- Seals round parts where they pass through the rear wall of a humid incubator chamber.
- The wall is 0.8 mm stainless sheet with 13 mm holes. The seal must go in from the chamber side, so that it can be replaced once the rear is closed off.
- Each seal holds one 8 mm part:
  - a cooled copper rod, pushed in from the chamber
  - one of four probes, pushed in from behind, their tips narrowed to 6 mm
  - the nose of a plastic bush, also from behind, that must be free to follow a turning motor shaft
- Behind the wall, a circle of 24 mm diameter is free of the heater.
- 45 °C, nearly saturated air, wiped with 70 % ethanol; almost no pressure difference.
- Six a cabinet, so 12,000 a year.

One seal serves all six places, because every part that passes is 8 mm thick. It is compression moulded in silicone, which stands the damp and ethanol and gives enough for the bush to follow its shaft.

A groove snaps over the sheet's edge. It is 0.6 mm wide for the 0.8 mm sheet and 13.4 mm across for the 13 mm hole, so it grips on both faces and round the rim. The bore is 7.4 mm. Between an 8 mm part and the hole, 3.0 mm of rubber is pressed into 2.5 mm, a squeeze of 17 %.

The rear is a cone, 14 mm at its tip and 18 mm at the groove. It is pushed through from the chamber and then holds behind the sheet by 2.5 mm all round.

Most parts arrive from behind, so the bore flares to 9.4 mm there. The chamber side is an 18 mm flange, 2.1 mm thick, with a rounded edge for wiping.

The part in FreeCAD (millimetres):

```python
"""Wall seal."""

import math

import FreeCAD as App
import Part
from FreeCAD import Vector

THIN = 0.8
SEAL_BACK = THIN + 2.5
ROD_D = 8

bore = ROD_D / 2 - 0.3
radius = 0.8

# Half section in the XZ plane, with the outer front corner rounded
sides = Part.makePolygon([
    Vector(9, 0, -2 + radius),
    Vector(9, 0, 0.1),
    Vector(6.7, 0, 0.1),
    Vector(6.7, 0, THIN - 0.1),
    Vector(9, 0, THIN - 0.1),
    Vector(7, 0, SEAL_BACK),
    Vector(bore + 1, 0, SEAL_BACK),
    Vector(bore, 0, SEAL_BACK - 1.5),
    Vector(bore, 0, -2),
    Vector(9 - radius, 0, -2),
])
mid = radius * math.sqrt(0.5)
corner = Part.Arc(
    Vector(9 - radius, 0, -2),
    Vector(9 - radius + mid, 0, -2 + radius - mid),
    Vector(9, 0, -2 + radius),
).toShape()
face = Part.Face(Part.Wire(sides.Edges + [corner]))

result = face.revolve(Vector(0, 0, 0), Vector(0, 0, 1), 360)
Part.show(result)
```
